This plate closes the top of a hexagonal wheeled base and carries a tower of lamps. Datum: the tower's axis, front toward −y, angles from +x.

- Fits inside a wall 708 mm across inner flats, inner corners R5, corners at 0, 60 … 300°.
- Six posts, 31.75 mm across, drop through at radius 360, in the corners.
- A wire tube of 120 mm outside diameter passes on the axis.
- Six M6 screws at radius 81, at 15, 75 … 315°, hold the lamp cluster.
- Two ribs, 30 mm deep, run underneath at y = ±119.
- Two covers, 282 by 164 mm, centred at y = ±258: M5 rivet nuts (7.1 mm holes) at x = ±128, at least 7 mm of land for foam inside the nuts' 10 mm heads, hand access of 200 by 110 mm.
- USB socket at (162, −194): face 8.4 by 3.4 mm, M3 screws 18 mm apart.
- An 800 N foot anywhere must leave no dent.
- 50 a year.

The foot load decides the material. The two hand openings leave only a 31 mm strip between their outer edges and the wall. I estimate about 280 MPa beside them, still to be tested. Mild steel would yield there, so the plate is 2 mm S355.

Everything else is an outline or a hole, so one laser cut and a broken edge make the part, with no forming.

The openings are 230 by 130 mm with R8 corners. That leaves 17 mm of land at the covers' long sides and 26 mm at their ends, of which 8 mm lie inside the nuts' heads. That is enough for a narrow foam frame. Post holes are 32.6 mm, so a long post drops through with 0.85 mm of play. The centre hole is 120.4 mm, a close fit for the wire tube.

The top outer edge is broken by 0.4 mm. Where the deck meets the wall this leaves an even line, so the joint can be welded from inside and needs no grinding on top.

The part in FreeCAD (millimetres):

```python
"""Deck."""

import math

import FreeCAD as App
import Part
from FreeCAD import Vector

BASE_AF = 711
APOTHEM = BASE_AF / 2
WALL_T, WALL_R, DECK_T = 1.5, 5, 2
INNER = APOTHEM - WALL_T
CORNERS = range(0, 360, 60)
DECK_SEAM = 0.4  # deck and wall are welded from inside, and the deck's broken edge stays as a line
COLLAR_D = 120
COLLAR_PLAY = 0.4
PANEL_Y, PANEL_SCREW_X = 258, 128
DECK_OPENING, OPENING_R = (230, 130), 8
USB_AT, USB_PITCH, USB_SLOT = (162, -194), 18, (9, 4)  # USB micro-B panel socket
POST_CIRCLE_R = 360
POST_HOLE_D = 32.6
SPACERS = range(15, 360, 60)
SPACER_CIRCLE_R = 81
CLEAR = {3: 3.4, 4: 4.5, 5: 5.5, 6: 6.6, 8: 9, 12: 12.4, 16: 16.4, 22: 22.5}
RIVET_NUT_HOLE = 7.1


def around(angle, radius):
    """A place at an angle about the tower's axis."""
    a = math.radians(angle)
    return radius * math.cos(a), radius * math.sin(a)


POST_SPOTS = [around(a, POST_CIRCLE_R) for a in CORNERS]
SPACER_SPOTS = [around(a, SPACER_CIRCLE_R) for a in SPACERS]
PANEL_SPOTS = [(x, y) for y in (-PANEL_Y, PANEL_Y) for x in (-PANEL_SCREW_X, PANEL_SCREW_X)]
USB_SPOTS = [(USB_AT[0] + s * USB_PITCH / 2, USB_AT[1]) for s in (-1, 1)]


def round_upright_edges(shape, r):
    return shape.makeFillet(r, [e for e in shape.Edges if e.BoundBox.ZLength > DECK_T / 2])


def hexagon(apothem, corner_r):
    points = [Vector(*around(a, apothem / math.cos(math.pi / 6)), 0) for a in CORNERS]
    face = Part.Face(Part.makePolygon(points + points[:1]))
    return round_upright_edges(face.extrude(Vector(0, 0, DECK_T)), corner_r)


def opening(x, y):
    length, width = DECK_OPENING
    box = Part.makeBox(length, width, DECK_T, Vector(x - length / 2, y - width / 2, 0))
    return round_upright_edges(box, OPENING_R)


def slot(x, y):
    length, width = USB_SLOT
    r = width / 2
    s = length / 2 - r
    wire = Part.Wire([
        Part.LineSegment(Vector(x - s, y - r, 0), Vector(x + s, y - r, 0)).toShape(),
        Part.Arc(Vector(x + s, y - r, 0), Vector(x + s + r, y, 0), Vector(x + s, y + r, 0)).toShape(),
        Part.LineSegment(Vector(x + s, y + r, 0), Vector(x - s, y + r, 0)).toShape(),
        Part.Arc(Vector(x - s, y + r, 0), Vector(x - s - r, y, 0), Vector(x - s, y - r, 0)).toShape(),
    ])
    return Part.Face(wire).extrude(Vector(0, 0, DECK_T))


deck = hexagon(INNER, WALL_R)
deck = deck.makeChamfer(DECK_SEAM, [e for e in deck.Edges if e.CenterOfMass.z > DECK_T - 0.01])

cutters = [Part.makeCylinder((COLLAR_D + COLLAR_PLAY) / 2, DECK_T)]
cutters += [opening(0, y) for y in (-PANEL_Y, PANEL_Y)]
cutters.append(slot(*USB_AT))
for spots, d in ((POST_SPOTS, POST_HOLE_D), (SPACER_SPOTS, CLEAR[6]), (PANEL_SPOTS, RIVET_NUT_HOLE), (USB_SPOTS, CLEAR[3])):
    cutters += [Part.makeCylinder(d / 2, DECK_T, Vector(x, y, 0)) for x, y in spots]

result = deck.cut(cutters)
Part.show(result)
```
